Some control links of a small helicopter must hinge about one axis only, so that they can also carry their neighbour round. This is the hinged end of such a link.

- It swings on a brass bush, 4.46 mm outside, with 5.1 mm between its flange and the screw head.
- It holds an M2.5 threaded rod, square to the hinge.
- The shortest link measures 30.5 mm from hinge to ball. The ball end takes 13 mm of that, and the length must stay adjustable.
- Push and pull: 67 N.
- In the tail the hinge circles 15 mm from a shaft at 7,000 rpm, so mass counts.
- Each craft takes four: 160 a year.

With 13 mm lost to the ball end, this end must stop short of 17.5 mm from its hinge. I end it at 15 mm, which leaves 2.5 mm of bare rod for adjustment.

It is a flat lug, 5 mm thick, milled from 6061 plate. On the 5.1 mm bush that gives 0.1 mm of side play, so the tightened screw clamps the bush and not the eye. The 4.5 mm hole runs directly on the brass.

The outline tapers from 8.1 mm at the hole to 5.6 mm at the rod, which keeps it near 1.5 g. At 7,000 rpm that still pulls outward with about 12 N. Beside the hole 1.8 mm remains on each side, and 67 N there makes only 4 MPa.

The M2.5 thread is 8.5 mm deep, and its core hole stops about 3 mm before the hinge hole.

The model, in CadQuery:

```python
"""Radius eye."""

import cadquery as cq

PITCH = {2: 0.4, 2.5: 0.45, 3: 0.5, 4: 0.7, 5: 0.8, 6: 1}
EYE_REACH = 13
EYE_THREAD = 8.5
ROD_D = 2.5
LEVER_T, LEVER_BORE = 5, 4.5


def tap(body, face, d, depth):
    """Blind threads, with the core hole three pitches deeper."""
    body = body.faces(face).workplane(origin=(0, 0, 0)).hole(d, depth)
    return body.faces(face).workplane(origin=(0, 0, 0)).hole(d - PITCH[d], depth + 3 * PITCH[d])


eye = (
    cq.Workplane("XY")
    .polyline([(-4.2, 4.4), (EYE_REACH + 2, 2.8), (EYE_REACH + 2, -2.8), (-4.2, -4.4)])
    .close()
    .extrude(LEVER_T / 2, both=True)
    .edges("|Z and <X")
    .fillet(3.8)
    .faces(">Z")
    .workplane(origin=(0, 0, 0))
    .hole(LEVER_BORE)
)
eye = tap(eye, ">X", ROD_D, EYE_THREAD)

result = eye
```
